A bench robot is taught with small leader arms. This bracket holds one on the operator's side of a counter clamp.

Datum: middle of the clamp; y outward from its back face, z up from the counter top.
- The clamp is 38 mm wide. Its top is at z 11 and runs inward to the deck, whose edge is at y −63 and top at z 14.
- Two M4 countersunk screws come outward through the clamp at x ±8, z −11, and stand about 8 mm out of its back face.
- Two M5 cap heads at x ±8, z −36 must stay reachable with a straight key.
- The mounting face slopes down toward the operator at 35°.
- It takes M3 screws on 27 and 38 mm circles, ten places each, and four M4 in a 38 mm square, with nuts fitted from behind.
- Load: a 1 kg arm and light hand forces.
- Indoors, with splashes; hands rest on it.
- 100 a year.

The load is small but the shape is awkward: a saddle over the clamp, a slope and 24 holes. At 100 a year I print it in PA12, on its side, with no tooling.

A 3 mm skin lies on the clamp's top and takes the weight. Behind the clamp an 11 mm wall holds two M4 inserts. Under load the bracket pivots on the wall's foot, 7 mm below the screws. I take the arm's 10 N and 20 N from the hand, both 150 mm out, as the arm reaches toward the operator: 30 x 150 / 7 = 643 N, shared by two. Round an insert 5 mm wide and 8 mm long that is 321 / 126 = 2.55 MPa in the PA12, which bears it.

The sloping face is 50 mm long and 3.5 mm thick, and open behind for nuts. The opening is only 45 mm wide and 43 mm long, so the M4 nuts and two M3 nuts foul it. The M4 nuts are 8.1 mm over their corners and need 38 + 8.1 = 46.1 mm both ways. Before the bracket is made, the opening must grow to 47 x 47 mm for the first 5 mm behind the face. The body is hollow from below and narrows from 66 mm at the deck to 54 mm at the nose. The nose ends at z −26, above the clamp's bolt heads. Outer edges are rounded by 3 mm for the operator's hands.

CAD program (CadQuery, mm):

```python
"""Leader bracket. Here y runs inward, and the clamp's back face is at y -148; x and z are the brief's."""

import math
import cadquery as cq

DECK_Z = 8
DECK_T = 6
DECK_TOP = DECK_Z + DECK_T
FIT = 0.15
CLEAR = {2.2: 2.6, 3: 3.4, 4: 4.5, 5: 5.5}  # clearance holes
DECK_FRONT = -85
COUNTER_EDGE = -127
CLAMP_W = 38
JAW_T, HOOK_T, HOOK_LEG_T, CLAMP_PAD_T = 9, 12, 10, 1  # thicknesses of the counter clamp and its pad
CLAMP_BOLT_X = 8
BRACKET_W, BRACKET_NOSE_W, BRACKET_KNEE, BRACKET_SLOPE, BRACKET_FACE, BRACKET_T = 66, 54, -158, 35, 50, 14
BRACKET_SCREW_Z, BRACKET_WALL, BRACKET_ROUND = -11, 3.5, 3
BRACKET_RINGS, BRACKET_RING_HOLES, BRACKET_CORNERS = (27, 38), 10, 38


def mirrored(half):
    return half + [(-x, y) for x, y in half[::-1]]


CLAMP_BACK = COUNTER_EDGE - JAW_T - HOOK_T
HOOK_TOP = CLAMP_PAD_T + HOOK_LEG_T
BRACKET_SCREWS = [(k * CLAMP_BOLT_X, BRACKET_SCREW_Z) for k in (-1, 1)]


def make_leader_bracket():
    """A sloping, perforated mount, screwed to the clamp hook."""
    c, s = math.cos(math.radians(BRACKET_SLOPE)), math.sin(math.radians(BRACKET_SLOPE))
    middle = cq.Plane(
        origin=(0, BRACKET_KNEE - BRACKET_FACE / 2 * c, DECK_TOP - BRACKET_FACE / 2 * s),
        xDir=(1, 0, 0),
        normal=(0, -s, c),
    )
    nose = (BRACKET_KNEE - BRACKET_FACE * c, DECK_TOP - BRACKET_FACE * s)
    under, wall = (nose[0] + BRACKET_T * s, nose[1] - BRACKET_T * c), CLAMP_BACK - 11
    side = [
        (DECK_FRONT - 0.3, 1),
        (DECK_FRONT - 0.3, DECK_TOP),
        (BRACKET_KNEE, DECK_TOP),
        nose,
        (nose[0], nose[1] - 9),
        under,
        (wall, under[1] + (wall - under[0]) * s / c),
        (wall, -18),
        (CLAMP_BACK, -18),
        (CLAMP_BACK, 1),
    ]
    knee, tip, chin = [cq.selectors.NearestToPointSelector((0, *corner)) for corner in side[2:5]]
    body = (
        cq.Workplane("YZ")
        .polyline(side)
        .close()
        .extrude(BRACKET_W / 2, both=True)
        .edges(knee + tip + chin)
        .fillet(4)
    )

    plan = mirrored([(BRACKET_NOSE_W / 2, nose[0] - 1), (BRACKET_NOSE_W / 2, CLAMP_BACK), (BRACKET_W / 2, DECK_FRONT)])
    body = body.intersect(cq.Workplane("XY").workplane(offset=-40).polyline(plan).close().extrude(60))

    def on_rim(edge):
        at = edge.Center()
        return abs(at.x) > BRACKET_NOSE_W / 2 - 1 and (
            at.y < under[0] + 1 or middle.toLocalCoords(at).z > -1 or at.z > DECK_TOP - 1
        )

    body = body.edges().filter(on_rim).fillet(BRACKET_ROUND)

    hook = cq.Workplane("XY", origin=(0, CLAMP_BACK, 0)).box(
        CLAMP_W + 2 * FIT, DECK_FRONT - CLAMP_BACK, HOOK_TOP, centered=(True, False, False)
    )
    inner = mirrored([(BRACKET_NOSE_W / 2 - BRACKET_WALL + 1, CLAMP_BACK + 2), (BRACKET_W / 2 - BRACKET_WALL, DECK_FRONT - 3)])
    body = body.cut(hook).cut(cq.Workplane("XY").polyline(inner).close().extrude(HOOK_TOP))  # it is hollow from below

    pocket = (
        cq.Workplane(middle)
        .workplane(offset=-BRACKET_WALL)
        .rect(BRACKET_NOSE_W - 2 * BRACKET_WALL - 2, BRACKET_FACE - 2 * BRACKET_WALL)
        .extrude(-BRACKET_T)
    )
    body = body.cut(pocket)
    for k, pcd in enumerate(BRACKET_RINGS):
        ring = (
            cq.Workplane(middle)
            .polarArray(pcd / 2, k * 180 / BRACKET_RING_HOLES, 360, BRACKET_RING_HOLES)
            .circle(CLEAR[3] / 2)
            .extrude(-BRACKET_WALL)
        )
        body = body.cut(ring)
    corners = (
        cq.Workplane(middle)
        .rarray(BRACKET_CORNERS, BRACKET_CORNERS, 2, 2)
        .circle(CLEAR[4] / 2)
        .extrude(-BRACKET_WALL)
    )
    inserts = (
        cq.Workplane("XZ", origin=(0, CLAMP_BACK, 0))
        .pushPoints(BRACKET_SCREWS)
        .circle((4 + 1) / 2)
        .extrude(9)
    )
    return body.cut(corners).cut(inserts)


result = make_leader_bracket()
```
